Latch-side half of an SFP+ plug housing, 400,000 a year. Datum: centre of the tip; y rearward, z from the opposite outer face. Sizes in mm.
- Cage: 13.55 wide, this face z 8.55, to y 47.5. Opening for the host's connector, 10.4 long, 11.9 wide. Catch 2.65 wide, 2.6 long, 0.65 high, rear face y 45, holding 90 N.
- Other half: seam z 4.2, but z 2.6 from y 6.2 to 10.5, then sloping up to y 12; hooks over a nose floor at z 0.8, ending at y 6.2; tapered dowels 1.6 in diameter, 1 high, at x ±4.7, y 47.2.
- Card 10.8 wide, top z 6.3, rear end y 29; wires behind it to z 6.4.
- Release slider, 0.4 thick, 6 wide: tines beside the catch, heels near y 44. Pulled back 2.5, the heels must rise about 0.9. Wings 8.5 wide stop at y 48.4.
- Contact band: seat 0.2 deep from y 37.3; slots 2.8 x 0.9 at x ±4.8, y 40; ends tucked in 0.8 at x ±3.3.
- Boot neck 5.5 on z 4.2; flange 8 wide, y 49.6 to 51.8, top z 6.95. Ahead of it, on the same axis, a 4.2 cable from y 43.5, under copper tape pressed to 0.2. M1.6 screws pass at x ±4.8, y 54.2.
- Latch cover, y 47.5 to 57: underside z 8.65, dropping at y 52.6 to z 8.1 as the slider's rear stop.
- Two springs 1.6 in diameter at x ±1.3, z 8.5, y 49.4 to 56.2.
- Label seat on each side, 0.1 deep, y 11.5 to 33.5, z 1.3 to 7.1, shared with the other half.

The catch sees 90 / (2.65 x 0.65) = 52 MPa on its rear face. Die-cast zinc carries that, so the catch is cast solid with the shell and has no moving parts. A 23° ramp on its front lifts the cage's tongue during plugging.

Beside it run two grooves for the tines. Their floors lie at z 7.05, 0.65 mm above the room for the wires. From y 44.45 they climb at 20° to z 8.1, which lifts the heels by about 0.9 mm over the stroke, and end in round crests of 1 mm radius.

The slider then runs in a channel 6.3 mm wide, with a wider notch whose front edge stops the wings. The opening for the connector has 1.5° of draft and leaves cheeks about 0.7 mm thick at the mouth.

Bumps of 2.5 x 0.6 mm stand in the band's slots, and two narrow grooves take its ends. The shell is nickel plated.

CAD program (CadQuery, mm):

```python
"""SFP belly shell."""

import math
import cadquery as cq

DRAFT, CORNER, EDGE, PLAY, ROOM = 2, 0.5, 0.3, 0.05, 0.15  # PLAY in joints, ROOM beside what slides
S_STROKE = 2.5
SPRING_FITTED = 6.8
SPRING_SEAT = 1.8
CABLE_D = 4.2
WRAP_T, SQUEEZE, SADDLE_RELIEF = 0.3, 0.1, 0.2  # copper tape over the folded braid: each shell presses it in, and it bulges sideways
TAPE_T = WRAP_T - SQUEEZE  # drawn as squeezed, without the bulge
CARD_T = 1.0
S_W, S_H, S_INSERT, S_OPEN_L, S_OPEN_W = 13.55, 8.55, 47.5, 10.4, 11.9
S_CATCH, S_POST_W, S_POST_L, S_POST_H = 45, 2.65, 2.6, 0.65
S_CARD_Z = S_H - 2.25 - CARD_T
S_CARD_W = 10.8
S_CARD_END = 29
S_END = 57
S_TOP = 10.4
S_AXIS = 4.2
S_WALL = 0.8
S_CHEEK = [(5, S_H, 4), (0.2, 6.1, 1.2)]
S_NOSE_SEAM = [(6.2, 0), (6.2, 2.6, 1), (10.5, 2.6, 1), (12, S_AXIS, 1)]
S_OPEN_END = [(S_OPEN_L - 0.5, 0), (S_OPEN_L, S_H - 0.4), (S_OPEN_L + 0.7, S_H)]  # rear wall of the opening, with its chamfer
S_LABEL_Y, S_LABEL_Z, S_LABEL_DEEP = (11.5, 33.5), (1.3, 7.1), 0.1
S_SCREW_X = 4.8
S_SCREW_Y = 54.2
S_SCREW_D = 1.6
S_LEDGE_X = 4.65
S_PIN_X, S_PIN_Y, S_PIN_D, S_PIN_H, S_PIN_TAPER, S_PIN_PLAY = 4.7, 47.2, 1.6, 1, 10, 0.03  # cast dowels set the latch post to the card
S_BELLY_ROOMS = [(S_LEDGE_X, 9, 36, S_H - S_WALL), (5.6, 29, 45, 6.4)]  # half width, from, to, ceiling
S_JACKET_Y = 43.5
S_FLANGE = (49.6, 51.8)
S_NECK = 5.5
S_BOOT = 8
S_SLIDER_W = 6
S_FLOOR = 8.1
S_ROOT = 48
S_WINGS = (48.4, 50.1)
S_WINGS_W = 8.5
S_GROOVE_Y = 42.3
S_GROOVE_Z = 7.05
S_RAMP_Y = 44.45
S_RAMP_ANGLE = 20
S_RAMP_END, S_CREST_R = S_RAMP_Y + (S_FLOOR - S_GROOVE_Z) / math.tan(math.radians(S_RAMP_ANGLE)), 1  # the heels end on the ramps' round crests
S_RAMP = [(S_GROOVE_Y, S_TOP), (S_GROOVE_Y, S_GROOVE_Z), (S_RAMP_Y, S_GROOVE_Z), (S_RAMP_END, S_FLOOR, S_CREST_R), (S_ROOT, S_FLOOR), (S_ROOT, S_TOP)]
S_STOP = S_WINGS[1] + S_STROKE
S_SPRING_X = 1.3
S_SPRING_Y = 49.4
S_SPRING_Z = 8.5
S_SEAT_END = S_SPRING_Y + SPRING_FITTED
BAND_SEAT = 0.2
BAND_R = 0.4
BAND_Y = 37.4
BAND_GAP = 6.6
BAND_TUCK = 0.8
BAND_GROOVE_W = 0.5
BAND_SLOT_W, BAND_SLOT_L, BAND_SLOT_X, BAND_SLOT_Y = 0.9, 2.8, 4.8, 40


def profile(points):
    face = cq.Sketch().face(cq.Wire.makePolygon([cq.Vector(*p[:2]) for p in points], close=True))
    for x, y, r in (p for p in points if len(p) == 3):
        face.reset().vertices(cq.NearestToPointSelector((x, y, 0))).fillet(r)
    return face.reset()


def prism(outline, x0, x1=None):
    """A side outline (points) from x0 to x1, or x0 to each side."""
    x0, x1 = (-x0, x0) if x1 is None else (x0, x1)
    return cq.Workplane("YZ", origin=(x0, 0, 0)).placeSketch(profile(outline)).extrude(x1 - x0)


def block(x0, x1, y0, y1, z0, z1):
    return cq.Workplane("XY").box(x1 - x0, y1 - y0, z1 - z0, centered=False).translate((x0, y0, z0))


def lengthwise(outline, y0, y1):
    """A cross section (x, z) from y0 to y1."""
    return cq.Workplane("XZ", origin=(0, y1, 0)).placeSketch(profile(outline)).extrude(y1 - y0)


def rod(r, y0, y1, x, z):
    """A round rod along y."""
    return cq.Workplane("XZ", origin=(x, y1, z)).circle(r).extrude(y1 - y0)


def pocket(half, y0, y1, mouth, ceiling, r=CORNER, saddle=False):
    """A cored room, drafted from its mouth up to its ceiling. A saddle is rounded along y only."""
    room = (
        cq.Workplane("XY", origin=(0, (y0 + y1) / 2, mouth))
        .rect(2 * half, y1 - y0)
        .extrude(ceiling - mouth, taper=DRAFT)
    )
    return room.edges("|Y and >Z" if saddle else "not <Z").fillet(r)


def both(solid):
    return solid.mirror("YZ", union=True)


def each_side(x, y):
    return [(x, y), (-x, y)]


step, half, wings = S_STOP - ROOM, S_SLIDER_W / 2 + ROOM, S_WINGS_W / 2 + ROOM
shell = prism([(0, 0), *S_NOSE_SEAM, (S_END - 0.1, S_AXIS), (S_END, S_FLOOR), (step, S_FLOOR), (step, S_H), *S_CHEEK], S_W / 2)
shell = shell.edges("|Y and <Z").fillet(EDGE)

# Seats of the EMI band and the label
inside = (
    cq.Workplane("XZ", origin=(0, S_END, S_H / 2))
    .rect(S_W - 2 * BAND_SEAT, S_H - 2 * BAND_SEAT)
    .extrude(S_END)
    .edges("|Y")
    .fillet(BAND_R)
)
band = (
    block(-S_W, S_W, BAND_Y - 0.1, S_INSERT, -1, S_TOP)
    .cut(inside)
    .cut(block(-S_SLIDER_W / 2, S_SLIDER_W / 2, 0, S_END, S_AXIS, S_TOP))
)
(y0, y1), (z0, z1) = S_LABEL_Y, S_LABEL_Z
label = prism([(y0, z0, 0.8), (y1, z0, 0.8), (y1, z1, 0.8), (y0, z1, 0.8)], S_W / 2 - S_LABEL_DEEP, S_W)
shell = shell.cut(band).cut(both(label))

# Saddles for tape and boot, groove of the flange
saddle = CABLE_D / 2 + TAPE_T
shell = (
    shell.cut(pocket(saddle + SADDLE_RELIEF, S_JACKET_Y, S_FLANGE[1] - 1, S_AXIS, S_AXIS + saddle, saddle, True))
    .cut(rod(S_NECK / 2, S_FLANGE[1] - 1, S_END + 1, 0, S_AXIS))
    .cut(pocket(S_BOOT / 2 + 0.2, S_FLANGE[0] - ROOM, S_FLANGE[1] + PLAY, S_AXIS, S_AXIS + S_NECK / 2 + PLAY))
)

# Seats of the springs
shell = shell.cut(both(rod(SPRING_SEAT / 2, S_SPRING_Y - 0.2, S_SEAT_END, S_SPRING_X, S_SPRING_Z)))

# For the ends of the EMI band; they run into the tines' grooves
wall, top = BAND_GAP / 2 + PLAY, S_H - BAND_SEAT
floor, inner = top - BAND_TUCK - 0.1, wall - BAND_GROOVE_W
band_groove = lengthwise(
    [(inner + PLAY, floor), (wall, floor), (wall, top - EDGE), (wall + EDGE, top), (wall + EDGE, S_H), (inner, S_H)],
    BAND_Y - 0.1,
    S_GROOVE_Y + 0.2,
)
shell = shell.cut(both(band_groove))

# Holes of the dowels
dowels = (
    cq.Workplane("XY", origin=(0, 0, S_AXIS))
    .pushPoints(each_side(S_PIN_X, S_PIN_Y))
    .circle(S_PIN_D / 2 + S_PIN_PLAY)
    .extrude(S_PIN_H + 0.2, taper=S_PIN_TAPER)
)
shell = shell.cut(dowels)

# Opening for the host's connector; its cheeks have draft
cheek = S_OPEN_W / 2 + ROOM
foot = cheek - (S_H - S_WALL) * math.tan(math.radians(1.5))
opening = lengthwise(
    [(-cheek, S_H), (-foot, S_WALL, CORNER), (foot, S_WALL, CORNER), (cheek, S_H)], -2, S_OPEN_L + 3
).intersect(prism([(-1, 0), *S_OPEN_END, (-1, S_H)], S_W))
shell = shell.cut(opening)

# Rooms for the card, its parts and the pairs
shell = shell.cut(pocket(S_CARD_W / 2 + 0.3, S_OPEN_L - 1.5, S_CARD_END + 2, 2.5, S_CARD_Z + CARD_T + 0.1, 0.2))
for width, y0, y1, ceiling in S_BELLY_ROOMS:
    shell = shell.cut(pocket(width, y0, y1, S_AXIS, ceiling))

# Grooves and ramps of the tines, channel of the slider, notch of its wings
shell = (
    shell.cut(both(block(S_POST_W / 2, half, S_GROOVE_Y, S_END, S_FLOOR, S_TOP)))
    .cut(both(prism(S_RAMP, S_POST_W / 2, half)))
    .cut(block(-half, half, S_INSERT, S_END, S_FLOOR, S_TOP))
    .cut(block(-wings, wings, S_WINGS[0], S_END, S_FLOOR, S_TOP))
)

# Latch post, with a lead-in ramp of 23 degrees
tip = S_CATCH - S_POST_L
side = [(0.3, tip), (S_POST_W / 2, S_CATCH - 0.6), (S_POST_W / 2, S_CATCH)]
post = (
    cq.Workplane("XY", origin=(0, 0, S_H))
    .polyline([*side, *[(-x, y) for x, y in side[::-1]]])
    .close()
    .extrude(S_POST_H)
    .cut(prism([(tip, S_H), (tip + 1.5, S_H + S_POST_H), (tip, S_H + S_POST_H)], S_POST_W))
)
shell = shell.union(post)

# Bumps in the band's slots
bumps = (
    cq.Workplane("XY", origin=(0, 0, S_H))
    .pushPoints(each_side(BAND_SLOT_X, BAND_SLOT_Y))
    .slot2D(BAND_SLOT_L - 2 * ROOM, BAND_SLOT_W - 2 * ROOM, 90)
    .extrude(-BAND_SEAT)
)
shell = shell.union(bumps)

screws = (
    cq.Workplane("XY")
    .pushPoints(each_side(S_SCREW_X, S_SCREW_Y))
    .circle(S_SCREW_D / 2 + 0.2)
    .extrude(S_TOP)
)
result = shell.cut(screws)
```
